On the back of each robot finger's first link a gearmotor lies bare between two side plates, flush with them and 19 mm wide in all. Give it a cover that feels like a finger.

Distances run along the link from the knuckle's axis. Ribbon cables rise from sockets at 13 and 57 mm, each 1.2 mm wide, and loop away over the joints. The next link turns from 44 mm onward. The motor has two locating holes, 2.3 mm in diameter and 2 mm deep, at 20 and 36 mm on the centre line. Adhesive may be used.

The cover carries no load beyond knocks and handling. It should add as little weight as it can. Four fingers a hand makes 2,400 a year.

With no load to carry, this can be a thin shell, and a small two-part mould suits 2,400 a year. I mould it in PC-ABS with a 1.2 mm wall.

It is as wide as the link, 19 mm, and 28 mm long, so it runs from 14 to 42 mm. That clears the first ribbon's socket by 0.4 mm and the next link by 2 mm. It stands 3.5 mm high, and all sides slope inward toward the top. The slope frees it from the mould and rounds the finger's back.

Two pegs, 16 mm apart and 2.1 to 2.2 mm thick, drop into the motor's holes and place the shell while the glue sets. They reach 1.5 mm down, so they never touch bottom and lift the rim. The inside corner is rounded by half the wall, so that a knock doesn't start a crack there.

The part in CadQuery (millimetres):

```python
"""Finger back. The origin lies on the motor's back, 28 mm along the link from the knuckle's axis; y runs along the link, and z points out of the motor."""

import cadquery as cq

FINGER_W = 15
SERVO_PEGS = (20, 36)
CHEEK_T = 2
PAD_H, PAD_WALL, SHELL_L = 3.5, 1.2, 28

PAD_PEGS = SERVO_PEGS[1] - SERVO_PEGS[0]


def pad_body(width, length, wall=0.0):
    """With a wall, the room inside it, whose corner is rounded with half the wall."""
    sections = []
    for z, side, end in ((0, 0, 0), (0.55 * (PAD_H - wall), 0.6, 1.6), (PAD_H - wall, 2.4 - wall, 3.8 - wall)):
        outline = (
            cq.Workplane("XY", origin=(0, 0, z))
            .rect(width - 2 * (side + wall), length - 2 * (end + 1.2 * wall))
            .val()
        )
        sections.append(outline.fillet2D(3.6 - wall, outline.Vertices()))
    body = cq.Workplane(obj=cq.Solid.makeLoft(sections))
    if wall:
        body = body.faces(">Z").edges().fillet(wall / 2)
    return body


def shell_pegs(apart):
    peg = (
        cq.Workplane("XZ")
        .polyline([(0, -1.5), (2.1 / 2, -1.5), (2.2 / 2, PAD_H - 0.6), (0, PAD_H - 0.6)])
        .close()
        .revolve(360, (0, 0), (0, 1))
        .faces("<Z")
        .edges()
        .chamfer(0.3)
    )
    return [peg.translate((0, side * apart / 2, 0)) for side in (1, -1)]


width = FINGER_W
width = width + 2 * CHEEK_T
length = SHELL_L
pegs = PAD_PEGS

shell = pad_body(width, length).cut(pad_body(width, length, PAD_WALL))
for peg in shell_pegs(pegs):
    shell = shell.union(peg)

result = shell
```
